- This arm holds the right rear motor of a four-rotor camera aircraft, out from a narrow body.
- Measure from the motor axis at its mounting face: x outboard, y forward, z up.
- The body's floor lies at z −36. M3 screws rise 5 mm from it at (−65.1, 80.4) and (−64.4, 51.4), and pegs 2 mm across and 1.6 high at (−61.9, 76.5) and (−59.6, 50.2).
- An upper deck comes later at z 0, with M3 screws up to 14 mm deep at (−66.4, 81.9) and (−66.4, 51.9).
- The motor has a 25 mm base, four M3 threads on a 16 mm circle at 45° to its leads, and cooling windows 9 mm out, at 90°, 180° and 270° from them. Four M3 × 10 screws, each with a washer 9 mm across and 0.8 mm thick, hold it from below; its winding begins 3.8 mm above the mounting face. The three leads, 5.6 mm abreast, leave toward the body and must reach it between the deck screws.
- Full throttle lifts 15 N at the axis and twists with 0.2 N m, with no deck fitted.
- Outdoor use, up to 60 °C when parked; 40 a year.

The root's middle lies 94 mm from the motor, at 45° to the body. A flat bar over that span would flex, so the arm deepens from 7 mm at the motor to the full 36 mm between floor and deck. About 48 mm out it is some 8.5 mm wide and 27 mm deep: 15 × 48 × 6 / (8.5 × 27²) = 0.7 MPa.

PETG softens near 80 °C, above the parked heat, though its hold on the screws there is to be tested. Filament printing with the flat top on the bed puts bending along the layers and leaves the belly free of supports.

The deck screws are 30 mm apart, so the root opens into a wide fork and the leads drop through it. Each prong has a brass insert at top and bottom. The lower ones stand 2 mm out along the prongs, leaving solid plastic at the inner edge where thrust presses. Tightened to 0.2 N m, each screw pulls 330 N, and the foot holds 330 × (5.5 + 6.1) = 3.8 N m about that edge, against 15 × 70.6 = 1.1 N m.

CAD program (CadQuery, mm):

```python
"""Rear right arm."""

import math
import cadquery as cq

DIAGONAL = 250
MOTOR_XY = DIAGONAL / 2 / math.sqrt(2)
PLATE_T = 5  # alone it bears full thrust; landings and knocks need the top plate, which ties the roots at their upper ends
ROOT_H = 36
TOP = PLATE_T + ROOT_H  # from the underside of the body's floor to the arm's top
REAR_BOSSES = [(22, -6.5), (22, -36.5)]
BOSS_R = 4.2
EDGE = 0.4  # chamfer at the print bed, and lead-in of the holes
M3_CLEAR = 3.4
INSERT_D = 4
LONG_INSERT = 6
INSERT_ROOM = 1  # for the melt under an insert
INSERT_SUNK = EDGE  # the lower inserts end under their lead-in, so that each foot seats on its whole face
FOOT_SCREW = 2  # an arm's lower screws stand so far out along its prongs, which leaves a solid toe for the thrust to press on
PEG_AT = 7
PEG_D, PEG_H, PEG_PLAY, PEG_ROOM = 2, 1.6, 0.6, 0.6  # the play takes up the scatter of two prints, and the countersunk screws centre each foot
TOP_SCREW = 14
PAD_R, PAD_T = 15.2, 7
PAD_BEVEL = (6, 2.5)  # the pad thins toward the arm's tip
MOTOR_PCD = 16  # "16 x 16" motor face: four M3, opposite holes 16 apart
SHAFT_CLEAR = 6.5
WASHER_SEAT = 6.6  # under the pad's top: the screws go 2.6 into the motor's base, and end 1.2 short of its winding
SEAT_AT_SHAFT, SEAT_AT_WASHER, SEAT_AT_VENT = 13, 9.6, 7.2  # the circles that make up that seat
VENT_R, VENT_D, VENTS = 9, 3.6, (90, 180, 3)  # the three cooling windows of the motor's base go on through the pad
CROTCH_R = 1.2
REAR_ARM = dict(
    motor=(MOTOR_XY, -MOTOR_XY), bosses=REAR_BOSSES, prongs=(-50, -14), crotch=(-49, 48),
    leading=(32, [(-48.5, 59.5), (-30.5, 36), (-14, 19)], 92),
    trailing=(180, [(-18.5, 10.5), (-38, 31.5), (-54, 45)], -88),
    rear_cheek=(62, [(-57, 51.5)], -122), front_cheek=(25, [(-57.5, 66)], -128),
    belly=[(0, PAD_T), (25, 18.5), (52, 28.5), (78, ROOT_H)])


def polar(centre, radius, angle):
    a = math.radians(angle)
    return cq.Vector(centre) + cq.Vector(radius * math.cos(a), radius * math.sin(a))


def heading(arm):
    """The way from an arm's motor to the middle of its root, in degrees."""
    way = (cq.Vector(arm["bosses"][0]) + cq.Vector(arm["bosses"][1])) * 0.5 - cq.Vector(arm["motor"])
    return math.degrees(math.atan2(way.y, way.x))


def on_prongs(arm, out):
    """A place on each prong of the fork, so far out from its boss."""
    return [polar(boss, out, way) for boss, way in zip(arm["bosses"], arm["prongs"])]


def arm_outline(arm):
    """Pad, waist and the two prongs of the fork, clockwise from the front boss."""
    front, rear = (cq.Vector(boss) - cq.Vector(arm["motor"]) for boss in arm["bosses"])
    circles = [(front, BOSS_R, 1), ((0, 0), PAD_R, 1), (rear, BOSS_R, 1), (arm["crotch"], CROTCH_R, -1)]
    edges = [arm[name] for name in ("leading", "trailing", "rear_cheek", "front_cheek")]
    outline = cq.Workplane("XY")
    for k, (leaves, points, meets) in enumerate(edges):
        (a, a_r, a_sense), (b, b_r, b_sense) = circles[k], circles[(k + 1) % 4]
        ways = [polar((0, 0), 1, leaves - 90 * a_sense), polar((0, 0), 1, meets - 90 * b_sense)]
        outline = (
            outline
            .spline([polar(a, a_r, leaves), *points, polar(b, b_r, meets)], tangents=ways)
            .tangentArcPoint(polar(b, b_r, edges[(k + 1) % 4][0]), relative=False)
        )
    return outline.close()


arm = REAR_ARM

bosses, screws, pegs = ([p - cq.Vector(arm["motor"]) for p in on_prongs(arm, out)] for out in (0, FOOT_SCREW, PEG_AT))
along = polar((0, 0), 1, heading(arm))
belly, tip = [(s, -depth) for s, depth in arm["belly"]], -PAD_R - 0.1

part = arm_outline(arm).extrude(-ROOT_H).faces(">Z").edges().chamfer(EDGE)

under = (
    cq.Workplane(cq.Plane(origin=(0, 0, 0), xDir=along, normal=along.cross(cq.Vector(0, 0, 1))))
    .spline(belly)
    .lineTo(belly[-1][0], -TOP)
    .lineTo(tip, -TOP)
    .lineTo(tip, PAD_BEVEL[1] - PAD_T)
    .lineTo(tip + PAD_BEVEL[0], -PAD_T)
    .close()
    .extrude(3 * PAD_R, both=True)
)
part = part.cut(under)

# an insert in the top of each boss
part = (
    part.copyWorkplane(cq.Workplane("XY"))
    .pushPoints(bosses).hole(M3_CLEAR, TOP_SCREW)
    .pushPoints(bosses).cskHole(INSERT_D, INSERT_D + 2 * EDGE, 90, LONG_INSERT + INSERT_ROOM)
)

# an insert and a peg's hole in each foot
feet = cq.Plane(origin=(0, 0, -ROOT_H), xDir=(1, 0, 0), normal=(0, 0, -1))
peg_hole = PEG_D + PEG_PLAY
part = (
    part.copyWorkplane(cq.Workplane(feet))
    .pushPoints([(p.x, -p.y) for p in screws])
    .cskHole(INSERT_D, INSERT_D + 2 * EDGE, 90, INSERT_SUNK + LONG_INSERT + INSERT_ROOM)
    .pushPoints([(p.x, -p.y) for p in pegs])
    .cskHole(peg_hole, peg_hole + 2 * EDGE, 90, PEG_H + PEG_ROOM)
)

# the motor's face: shaft, screws, vents, and one flat seat for the four washers
part = (
    part.copyWorkplane(cq.Workplane(cq.Plane(origin=(0, 0, 0), xDir=along, normal=(0, 0, 1))))
    .pushPoints([(0, 0)]).cskHole(SHAFT_CLEAR, SHAFT_CLEAR + 2 * EDGE, 90)
    .polarArray(MOTOR_PCD / 2, 45, 360, 4).cskHole(M3_CLEAR, M3_CLEAR + 2 * EDGE, 90)
    .polarArray(VENT_R, *VENTS).hole(VENT_D)
)
washer_seat = (
    cq.Workplane(cq.Plane(origin=(0, 0, -WASHER_SEAT), xDir=along, normal=(0, 0, 1)))
    .circle(SEAT_AT_SHAFT / 2).extrude(-ROOT_H)
    .polarArray(MOTOR_PCD / 2, 45, 360, 4).circle(SEAT_AT_WASHER / 2).extrude(-ROOT_H)
    .polarArray(VENT_R, *VENTS).circle(SEAT_AT_VENT / 2).extrude(-ROOT_H)
)

result = part.cut(washer_seat)
```
